A lidar on a forklift's sensor head must keep its aim although the plastic pod around it is thin and flexes, so this part hangs it from the aluminium head plate above. The lidar's mount, about 1.3 kg in all, sits on a plane that faces 9 degrees downwards, with its centre 111 mm below the plate, measured along that plane. Three M5 screws on a 52 mm circle, one of them on top, hold it over 10 mm spacers that pass through the pod's wall, and its cable and plug go through the middle. The head plate offers two holes for M5 screws from above, 52 mm apart and 18 mm behind the mount's plane; 400 are needed a year.

The load is small, so stiffness and a true angle matter more than strength. A piece of 76.2 x 15.88 mm flat bar in 6061-T6 gives both, and needs only a saw and a drill.

The bar hangs parallel to the mount's plane. Its top is sawn at 9 degrees, so it lies flat against the head plate and the saw cut sets the lidar's angle; no bend has to be held to tolerance. Two M5 threads, 12 mm deep, in this sawn end take the screws from above. The bar's thickness leaves over 3 mm of metal on each side of them.

Three M5 threads take the mount's screws, and a 22 mm hole passes the cable. The foot ends 32 mm below the centre, 19 mm past the lower screws. It is anodised, with the threads masked.

The part in CadQuery (millimetres):

```python
"""Lidar bracket. The origin is the centre of the mount's plane, 111 under the head plate: y runs up along that plane, z out towards the lidar. The top is sawn to lie against the head plate."""

import math
import cadquery as cq

PITCH = {3: 0.5, 4: 0.7, 5: 0.8, 6: 1.0, 8: 1.25, 10: 1.5, 12: 1.75, 16: 2.0}
P16 = 15.88


def sin(a):
    return math.sin(math.radians(a))


def cos(a):
    return math.cos(math.radians(a))


def tan(a):
    return math.tan(math.radians(a))


def ring(radius, count, start=0):
    return [(radius * cos(start + 360 * k / count), radius * sin(start + 360 * k / count)) for k in range(count)]


POD_LEANS = [9, 4.5, 5, 3, 5.5]
WEDGE_SCREWS = ring(26, 3, 90)
LIDAR_DROP = 111
LIDAR_BRACKET = (76.2, P16)
LIDAR_STANDOFF = 10
BRACKET_SCREWS = (-26, 26)


def tapped(body, plane, m, depth, points):
    """Blind threads, drilled three pitches deeper."""
    return (
        body.copyWorkplane(cq.Workplane(plane))
        .pushPoints(points)
        .hole(m, depth)
        .pushPoints(points)
        .hole(round(m - PITCH[m] + 0.01, 1), depth + 3 * PITCH[m])
    )


BRACKET_MID = -LIDAR_STANDOFF - LIDAR_BRACKET[1] / 2
BRACKET_TOP = cq.Plane(
    origin=(0, LIDAR_DROP + BRACKET_MID * tan(POD_LEANS[0]), BRACKET_MID),
    xDir=(1, 0, 0),
    normal=(0, cos(POD_LEANS[0]), -sin(POD_LEANS[0])),
)  # middle of the sawn end; its own z points straight up, square to the head plate
BRACKET_FOOT = -32

front = -LIDAR_STANDOFF
back = -LIDAR_STANDOFF - LIDAR_BRACKET[1]

bracket = (
    cq.Workplane("YZ")
    .polyline([
        (BRACKET_FOOT, back),
        (LIDAR_DROP + back * tan(POD_LEANS[0]), back),
        (LIDAR_DROP + front * tan(POD_LEANS[0]), front),
        (BRACKET_FOOT, front),
    ])
    .close()
    .extrude(LIDAR_BRACKET[0] / 2, both=True)
    .copyWorkplane(cq.Workplane("XY", origin=(0, 0, front)))
    .pushPoints([(0, 0)])
    .hole(22)
    .pushPoints(WEDGE_SCREWS)
    .hole(5)
)
bracket = tapped(bracket, BRACKET_TOP, 5, 12, [(x, 0) for x in BRACKET_SCREWS])

result = bracket
```
